- Lets air into a spray tank while the pump draws, and shuts the opening for transport. The user must not be able to lose it.
- It fits an 11 mm hole in the screw cap, where the cap is 1.8 mm thick. The hole is 27.7 mm from the cap's centre.
- Above, it should stay within the cap's shallow dish, 82 mm across. Below, a gasket of 77 mm inner diameter lies round the cap's edge.
- Opened and shut by gloved fingers at every fill.
- Pesticide, sun, frost.
- One per tank, 2,000 a year.

One soft piece can be bush, tether and stopper at once, so nothing comes loose. I press it in silicone, which stays flexible in frost and sun and can be stripped off the mould over its own bead. The solvents in some pesticide concentrates swell it, so splashes must be rinsed off after filling.

The bush is 11.5 mm across in the 11 mm hole, so it grips. A 17 mm flange sits on top, and a 13 mm bead below keeps it from pulling out. The bead tapers downward so that it can be pushed through the hole. An 8 mm bore lets in the air.

The stopper is 40 mm away on a strip 4 mm wide and 1 mm thick, which folds over to bring it to the bore. It tapers from 9.8 to 7 mm over its 9 mm. The tip is that slim because the cap's hole squeezes the bush from 11.5 to 11 mm, which closes its bore from 8 to about 7.3 mm: a tip of 8.2 mm would be 0.9 mm too thick, and gloved fingers could hardly start it. At 7 mm the stopper slips in and wedges tight before its rim meets the flange, which leaves fingers an edge to lift. It is hollow, so that it gives, and its wall is still 1 mm thick at the tip. The strip runs on past the stopper as a pull tab. Laid across the cap, the whole piece stays inside the dish.

CAD program (build123d, mm):

```python
"""Vent plug. A bush in the cap's vent, with a stopper on a tether; it lies open, as it does for spraying. The origin is on the vent's axis, at the floor of the cap's dish, with z up."""

from build123d import *

CAP_WALL = 2.6
CAP_DISH = (82, 0.8)
VENT_HOLE = 11
VENT_BORE = 8
VENT_FLANGE = (17, 1.6)
VENT_REACH = 40
VENT_PEG_H = 9
VENT_GRIP, VENT_BEAD_D = 0.5, 13
UP = (Align.CENTER, Align.CENTER, Align.MIN)
DOWN = (Align.CENTER, Align.CENTER, Align.MAX)

flange_d, flange_t = VENT_FLANGE
with BuildPart() as plug:
    with BuildSketch():
        with Locations((0, 0), (VENT_REACH, 0)):
            Circle(flange_d / 2)
    extrude(amount=flange_t)
    with BuildSketch():
        with Locations(((VENT_REACH + flange_d * 0.7) / 2, 0)):
            SlotOverall(VENT_REACH + flange_d * 0.7 + 4, 4)
    extrude(amount=flange_t - 0.6)
    Cylinder((VENT_HOLE + VENT_GRIP) / 2, CAP_WALL - CAP_DISH[1], align=DOWN)
    with Locations((0, 0, CAP_DISH[1] - CAP_WALL)):  # bead under the cap
        Cone(VENT_HOLE / 2 - 0.3, VENT_BEAD_D / 2, 2, align=DOWN)
    Cylinder(VENT_BORE / 2, 20, mode=Mode.SUBTRACT)
    with Locations((VENT_REACH, 0, flange_t)):
        Cone(VENT_BORE / 2 + 0.9, VENT_BORE / 2 - 0.5, VENT_PEG_H, align=UP)  # the tip enters the bore, which the cap's hole squeezes to 7.3
        Cone(VENT_BORE / 2 - 1.6, VENT_BORE / 2 - 1.5, VENT_PEG_H, align=UP, mode=Mode.SUBTRACT)

result = plug.part
```
